This part closes the edge of a robot cabinet's hood and carries a removable side panel. x runs forward from the arm's axis, z up from the floor.

The hood is 2 mm steel sheet. Its outline runs from x −235 to 740 and from z 195 to 1,000, sloping down at 18° from x 224; its three bends have 50 mm outer radius. The part closes that outline flush.

The panel weighs up to 15 kg. It hangs on two headed studs (8 mm shank, 13 mm head, 3.5 mm under the head) at (−165, 760) and (668, 620), and lifts 14 mm to come off. M5 screws hold it at (14, 926), (−165, 836), (−165, 313), (−97, 226), (578, 226), (668, 313) and (668, 685); their threads belong here. Units on its back fill x −67 to 605, z 275 to 647, and fitters reach in for the controller. 1,000 a year.

A flat ring of sheet does both jobs, so it is laser cut from 3 mm DC01 and welded to the hood's edge. Three millimetres suits the studs' 3.5 mm necks with 0.5 mm of play.

The ring is 90 mm wide, with a 45 mm sill. That leaves an opening from x −145 to 650, which passes the units on the panel and gives a fitter room at the controller. The opening's upper corners have 20 mm radius.

Each stud gets a keyhole. Its 15 mm round end lies 14 mm above the resting point and passes the 13 mm head; the 9 mm slot below holds the shank. At the tightest place 10.5 mm of metal remains beside the round end.

Sheet of 3 mm is too thin for a sound M5 thread, so seven 6.4 mm holes take self-clinching nuts at the screw places.

The model, in CadQuery:

```python
"""Side frame, drawn lying flat: x runs forward from the arm's axis, y is the height above the floor (z in the cabinet), and z runs through the sheet."""

import math
import cadquery as cq

CLEAR = {2.5: 2.9, 3: 3.4, 4: 4.5, 5: 5.5, 6: 6.6, 8: 9, 10: 11, 12: 13.5}
CLINCH = {4: (5.4, 7.9), 5: (6.4, 8.7)}  # self-clinching nut: hole, body
MOUNT_Z = 1000  # the arm's mounting face above the floor
CAB_REAR = -235
CAB_KINK = 224
CAB_FRONT = 740
DECK_Z = 180
DECK_T = 15
CAB_Z = DECK_Z + DECK_T
SLOPE = 18
HOOD_R = 50
FRAME_T = 3
FRAME_W = 90
FRAME_SILL = 45
LATCHES = [(14, 926), (-165, 836), (-165, 313), (-97, 226), (578, 226), (668, 313), (668, 685)]
HANGERS, HANGER, HANGER_DROP = [(-165, 760), (668, 620)], (8, 13), 14  # headed studs that carry a side panel in keyholes: shank, head


def cabinet_corners(inset, sill):
    """The cabinet's side outline, moved in by inset, from the rear foot over the top to the front foot."""
    top, kink, front = MOUNT_Z - inset, CAB_KINK - inset * math.tan(math.radians(SLOPE / 2)), CAB_FRONT - inset
    return [(CAB_REAR + inset, CAB_Z + sill), (CAB_REAR + inset, top), (kink, top), (front, top - (front - kink) * math.tan(math.radians(SLOPE))), (front, CAB_Z + sill)]


def cabinet_side(inset, sill, radius):
    """A sheet of the cabinet's side outline, rounded at every corner but the feet."""
    return (
        cq.Workplane("XY")
        .polyline(cabinet_corners(inset, sill))
        .close()
        .extrude(FRAME_T)
        .edges("|Z and (not <Y)")
        .fillet(radius)
    )


latch_holes = cq.Workplane("XY").pushPoints(LATCHES).circle(CLINCH[5][0] / 2).extrude(FRAME_T)
hanger_slots = (
    cq.Workplane("XY")
    .pushPoints([(x, z + HANGER_DROP / 2) for x, z in HANGERS])
    .slot2D(HANGER_DROP + HANGER[0], CLEAR[HANGER[0]], 90)
    .extrude(FRAME_T)
)
hanger_heads = (
    cq.Workplane("XY")
    .pushPoints([(x, z + HANGER_DROP) for x, z in HANGERS])
    .circle(HANGER[1] / 2 + 1)
    .extrude(FRAME_T)
)

side = (
    cabinet_side(0, 0, HOOD_R)
    .cut(cabinet_side(FRAME_W, FRAME_SILL, 20))
    .cut(latch_holes)
    .cut(hanger_slots)
    .cut(hanger_heads)
)

result = side
```
